The weather cover between a robot's body and its turning camera head. A metal mast inside carries the head. 120 a year; white, in full sun, -25 to +50 °C, rain.

Datum: pan axis and the body's flat ledge.
- Free ledge: flat to ±99 across, from 178 ahead to 79 behind the axis; beyond that its edges round off. A gasket on it sets at 3.2.
- The ledge has an opening with a raised rim, which stands inside the cover: 11 high, ±91 across, from 147 ahead to 71 behind.
- Inside, clear ±90, from 68 ahead to 68 behind. A support plate's top is at 77, with M4 threads at ±62 across, ±58 fore and aft.
- Head collar: 124 spigot, its flange 5 above that plate, over a gasket set at 2.
- Each side: hand hole 128 × 42, centred 62 ahead and 38 up; 4 mm shoulder screws 71 either side.
- Front: two speaker windows 42 × 48, at ±57, 36 up.
- Aluminium frames behind must not strain it as it grows.

ASA stands sun and frost, and at 120 a year a vacuum-formed shell needs only a modest tool. The piece is a five-sided box, which forming does well.

It is 198 wide and runs from 163 ahead to 79 behind the axis, so it clears the plate inside, passes the rim by 5 at the sides and the back, and stays on the flat of the ledge. The walls lean just 1.2°. A shell this upright shrinks onto a raised tool, so the tool collapses to release it. Outer edges have a 7 mm radius.

The wall is 3 mm: what the collar's 5 mm gap leaves beside the gasket. Forming thins the sheet: the box has 2.4 times the area of its footprint, so the sheet starts at up to 3 × 2.4 = 7 mm, and is blown up first so that top and sides thin alike. The head's weight goes through the collar, not the plastic.

Holes are wide for growth: 125 round the spigot, 5.5 for M4, 5 for the 4 mm shoulders. Relative to aluminium the top screws' places move about 0.3 mm in 50 K. All openings are cut after forming. The lower edge is trimmed 3.2 above the ledge, onto the gasket.

The part in CadQuery (millimetres):

```python
"""Neck shell.

x runs across, -y is forward and z is up. The pan axis stands at x = 0, y = 173 (PAN_Y); the ledge lies at z = 678 (LEDGE_Z).
"""

import math
import cadquery as cq

PAN_Y = 173
WALL, DRAFT = 3, 1.2
LEAN = math.tan(math.radians(DRAFT))
LEDGE_SET = 3.2
LEDGE_Z = 678
NECK_Z = 758
NECK_HALF, NECK_Y = 99, (10, 252)
NECK_COVER_AT = (111, 38)
NECK_OPENING = (128, 42)
GRILLE, GRILLE_X, GRILLE_H = (42, 48), 57, 36

SHOULDER_D = 4
COS, SIN = math.cos(math.radians(DRAFT)), math.sin(math.radians(DRAFT))
NECK_FRONT = cq.Plane((0, NECK_Y[0], LEDGE_Z), (1, 0, 0), (0, -COS, SIN))
NECK_SIDES = [cq.Plane((s * NECK_HALF, NECK_COVER_AT[0], LEDGE_Z), (0, s, 0), (s * COS, 0, SIN)) for s in (1, -1)]
NECK_COVER_SCREWS = [(-71, 0), (71, 0)]
NECK_SCREWS = (124, 116)
NECK_HOLE = 125


def neck_body(inset):
    """The drafted block above the ledge, with its sides and top set in."""
    bottom = LEDGE_Z + LEDGE_SET
    margin = LEDGE_SET * LEAN + inset / COS
    return (
        cq.Workplane("XY", origin=(0, sum(NECK_Y) / 2, bottom))
        .rect(2 * (NECK_HALF - margin), NECK_Y[1] - NECK_Y[0] - 2 * margin)
        .extrude(NECK_Z - inset - bottom, taper=DRAFT)
        .edges("not <Z")
        .fillet(7 - inset)
    )


def windows(plane, points, size, radius):
    """Cutters for round-cornered openings through a wall."""
    return (
        cq.Workplane(plane)
        .workplane(offset=-5)
        .pushPoints(points)
        .rect(*size)
        .extrude(7)
        .edges(cq.selectors.ParallelDirSelector(plane.zDir))
        .fillet(radius)
    )


def make_neck_shell():
    shell = neck_body(0).cut(neck_body(WALL))

    top = cq.Workplane("XY", origin=(0, PAN_Y, NECK_Z))
    shell = shell.cut(top.circle(NECK_HOLE / 2).extrude(-WALL - 2))
    shell = shell.cut(
        cq.Workplane("XY", origin=(0, PAN_Y, NECK_Z))
        .rarray(*NECK_SCREWS, 2, 2)
        .circle(5.5 / 2)
        .extrude(-WALL - 2)
    )

    for side in NECK_SIDES:
        screws = (
            cq.Workplane(side)
            .pushPoints([(x, y + NECK_COVER_AT[1]) for x, y in NECK_COVER_SCREWS])
            .circle((SHOULDER_D + 1) / 2)
            .extrude(-WALL - 2)
        )
        shell = shell.cut(screws)
        shell = shell.cut(windows(side, [(0, NECK_COVER_AT[1])], NECK_OPENING, 6))

    return shell.cut(windows(NECK_FRONT, [(-GRILLE_X, GRILLE_H), (GRILLE_X, GRILLE_H)], GRILLE, 3.5))


result = make_neck_shell()
```
